A small servo turns a robot's forearm through a pair of spur gears, and this is the one on the motor. All lengths run from the motor's mounting face.

The shaft is Ø11, with a shoulder at 5 mm and its end at 30 mm. It has a key 4 mm wide and 20 mm long, starting at 7 mm, whose top lies 7 mm from the axis. The mating wheel has 53 teeth of module 1, 20° pressure angle, between 19 and 27 mm, on an axis 43 mm away. The motor goes in and out with this gear on it, through a Ø39 bore.

Torque peaks at 1.3 N m, at up to 4,400 rpm, with reversals all day, in grease. It must not creep along the shaft. We need 400 a year.

The centre distance fixes the teeth: 2 × 43 − 53 = 33, module 1. The tip circle is then 35 mm, which passes the Ø39 bore with 2 mm all round.

The tooth force is small, 1.3 / 0.0165 = 79 N, so wear decides and not strength. I take 16MnCr5, hobbed, case-hardened and ground.

The teeth run from 18 to 28 mm, 1 mm past the wheel on either side, so a small error in position costs no contact. A Ø23 hub reaches back to the shaft's shoulder at 5 mm, which sets the position. It is smaller than the 30.5 mm root circle, so the hob runs out freely.

The broached keyway takes the torque. An M3 set screw in the hub presses on the key and keeps the gear from creeping.

The part in FreeCAD (millimetres):

```python
"""Roll pinion."""

import math

import FreeCAD as App
import Part
from FreeCAD import Vector

X, Z = Vector(1, 0, 0), Vector(0, 0, 1)
LEAD_IN = 0.5


def polar(radius, angle):
    return radius * math.cos(math.radians(angle)), radius * math.sin(math.radians(angle))


SHAFT = 11
KEY_WIDTH = 4
BACKLASH = 0.1
MODULE, TEETH = 1, 33
TIP = MODULE * (TEETH + 2)
HUB = 23
START, GEAR_START, END = 5, 18, 28
SET_SCREW = (3, 4)
SET_SCREW_Z = 12


def spin(points):
    """Revolves (x, z) points about the z axis."""
    line = [Vector(x, 0, z) for x, z in points]
    return Part.Face(Part.makePolygon([*line, line[0]])).revolve(Vector(0, 0, 0), Z, 360)


def keyway(d, width, start, end):
    """DIN 6885 keyway in a hub, toward +x."""
    return Part.makeBox(keyway_reach(d, width), width, end - start, Vector(0, -width / 2, start))


def keyway_reach(d, width):
    return d / 2 + width / 2 - 0.2


def teeth_of(module, teeth):
    """Involute teeth of 20 degrees, the first toward +x."""
    pitch, pressure = module * teeth / 2, math.radians(20)
    base, root, tip = pitch * math.cos(pressure), pitch - 1.25 * module, module * (teeth + 2) / 2

    def half(r):
        angle = math.acos(min(base / r, 1))
        return math.degrees((math.pi * module - BACKLASH) / 4 / pitch + math.tan(pressure) - pressure - math.tan(angle) + angle)

    def point(r, angle):
        return Vector(*polar(r, angle), 0)

    low, step = max(root, base), 360 / teeth
    middle = (low + tip) / 2
    edges = []
    for k in range(teeth):
        root_1, low_1, middle_1, tip_1 = [point(r, k * step - half(r)) for r in (root, low, middle, tip)]
        root_2, low_2, middle_2, tip_2 = [point(r, k * step + half(r)) for r in (root, low, middle, tip)]
        edges += [
            Part.LineSegment(root_1, low_1).toShape(),
            Part.Arc(low_1, middle_1, tip_1).toShape(),
            Part.LineSegment(tip_1, tip_2).toShape(),
            Part.Arc(tip_2, middle_2, low_2).toShape(),
            Part.LineSegment(low_2, root_2).toShape(),
            Part.LineSegment(root_2, point(root, ((k + 1) % teeth) * step - half(root))).toShape(),
        ]
    return Part.Face(Part.Wire(edges))


def set_hole(hub, bore, z):
    """The radial thread of a set screw, from the outside of a hub into its bore."""
    over = 1.5
    depth = (hub - bore) / 2
    return Part.makeCylinder(SET_SCREW[0] / 2, depth + 2 * over, Vector(hub / 2 - depth - over, 0, z), X)


# drawn on the -x side, so that the seam falls in a gap between two teeth
blank = spin([
    (0, START),
    (-HUB / 2 + LEAD_IN, START),
    (-HUB / 2, START + LEAD_IN),
    (-HUB / 2, GEAR_START),
    (-TIP / 2 + LEAD_IN, GEAR_START),
    (-TIP / 2, GEAR_START + LEAD_IN),
    (-TIP / 2, END - LEAD_IN),
    (-TIP / 2 + LEAD_IN, END),
    (0, END),
])

# drawn on the +x side, so that the seam falls in the keyway
bore = spin([
    (0, START),
    (SHAFT / 2 + LEAD_IN, START),
    (SHAFT / 2, START + LEAD_IN),
    (SHAFT / 2, END - LEAD_IN),
    (SHAFT / 2 + LEAD_IN, END),
    (0, END),
])

gear = teeth_of(MODULE, TEETH).extrude(Vector(0, 0, END - GEAR_START))
gear.translate(Vector(0, 0, GEAR_START))
gaps = Part.makeCylinder(TIP / 2 + 1, END - GEAR_START, Vector(0, 0, GEAR_START)).cut(gear)

wheel = blank.cut(gaps)
wheel = wheel.cut(bore)
wheel = wheel.cut(keyway(SHAFT, KEY_WIDTH, START, END))
wheel = wheel.cut(set_hole(HUB, SHAFT + 3, SET_SCREW_Z))

result = wheel
Part.show(result)
```
